In a robot's shin, a crank moves the foot through a straight rod with a ball joint at each end. The two ball centres are 240 mm apart; each joint has an M8 female shank whose mouth lies 36 mm from its ball centre, with thread 16 mm deep, and is secured by a lock nut 4 mm thick. The rod must take 2,770 N in push and in pull, and its length must allow about 2 mm of correction either way when the ankle is set up. It works indoors, under a cover, and 100 are needed each year.

The joints' M8 threads suggest plain 8 mm rod, so the question is whether that buckles. Over 240 mm between pivots, π² × 193,000 × 201 / 240² gives 6.6 kN, 2.4 times the load. In the thread's core, 2,770 / 33 mm² is 84 MPa. Nothing thicker is needed, and the rod is simply cut to length, without a bend, and threaded.

At 194 mm long, it enters each joint by 13 mm and leaves 3 mm of thread free at the bottom, so it can be shortened as well as lengthened. The threads are 24 mm long: 13 in the joint, 4 under the lock nut, and 7 to spare for setting. Stainless 304 needs no coating that the nuts would scrape off. Chamfers of 0.5 mm start the threads.

The model, in build123d:

```python
"""Long push rod."""

from types import SimpleNamespace as Sizes
from build123d import *

LEAD = 0.5  # lead-in chamfer
FRONT = Plane((0, 0, 0), x_dir=(1, 0, 0), z_dir=(0, -1, 0))  # sketch in x, z


def polygon(points, r=0):
    with BuildSketch() as sketch:
        with BuildLine():
            FilletPolyline(*points, radius=r, close=True) if r else Polyline(*points, close=True)
        make_face()
    return sketch.sketch


def revolved(*profile, mode=Mode.ADD):
    """Turns corners (diameter, z) about z; a third number chamfers that corner."""
    corners, points = [Vector(c[0] / 2, c[1]) for c in profile], []
    for c, before, here, after in zip(profile, corners[-1:] + corners[:-1], corners, corners[1:] + corners[:1]):
        points += [here + (other - here).normalized() * c[2] for other in (before, after)] if len(c) > 2 else [here]
    return revolve(FRONT * polygon(points), Axis.Z, mode=mode)


RODS = (240, 150)
BALL = Sizes(d=16, width=16, neck=10, eye=24, t=7, shank=13, length=36, thread=16)


def rod_length(k):
    return RODS[k] - 2 * (BALL.length - BALL.thread + 3)


k = 0

with BuildPart() as rod:
    revolved((0, 0), (8, 0, LEAD), (8, rod_length(k), LEAD), (0, rod_length(k)))

result = rod.part
```
